- One of a pair of parallel springs that carry the moving contact of a micron gauge. They guide it in a straight line without play or friction.
- The pair joins two blocks, each 48 between its leaf faces, 20 wide and 10 high, with their middles 50 apart. One block is fixed, the other moves square to the leaves.
- Each block face has two M3 threads, 6.5 either side of the middle. A clamp as large as the face presses the leaf on.
- Travel: 0.3 one way, up to 2.7 the other at the stop; normally under 1, some millions of times.
- Over a measuring range of 0.05 mm the pair may change the contact force by no more than 0.25 N.
- 180 a year.

0.25 N over 0.05 mm allows the pair 5 N/mm. The blocks leave 40 mm of free length between their clamped faces, and the leaf is as wide as they are, 20, so the thickness decides.

At 0.3 mm, I = 20 x 0.3³/12 = 0.045 mm⁴, and two leaves give 2 x 12 x 206 000 x 0.045/40³ = 3.5 N/mm. At 0.4 it would be 8.2, too stiff.

Stress is 3Eδt/L². At the 2.7 stop that makes 313 MPa, and at 1 mm of daily travel 116 MPa, low for hardened spring steel over millions of cycles.

The leaf is a plain rectangle of 60 x 20, laser-cut from strip that is already hard, so nothing warps in a later heat treatment. Its four 3.4 mm holes only clear the screws; the clamps hold it by friction over the whole face.

The model, in CadQuery:

```python
"""Leaf."""

import cadquery as cq

FLEX_BLOCK = (48, 20, 10)
LEAF_T = 0.3
LEAF_L = 60
CLAMP_SCREWS = (-6.5, 6.5)
THREAD = {3: (0.5, 3.4, 6.5), 4: (0.7, 4.5, 8), 5: (0.8, 5.5, 9.5), 6: (1, 6.6, 11), 8: (1.25, 9, 14), 10: (1.5, 11, 17), 16: (2, 17.5, 26)}

leaf = (
    cq.Workplane("XY")
    .box(LEAF_T, FLEX_BLOCK[1], LEAF_L)
    .faces(">X")
    .workplane(origin=(0, 0, 0))
    .pushPoints([(y, s * (LEAF_L - FLEX_BLOCK[2]) / 2) for y in CLAMP_SCREWS for s in (-1, 1)])
    .hole(THREAD[3][1])
)

result = leaf
```
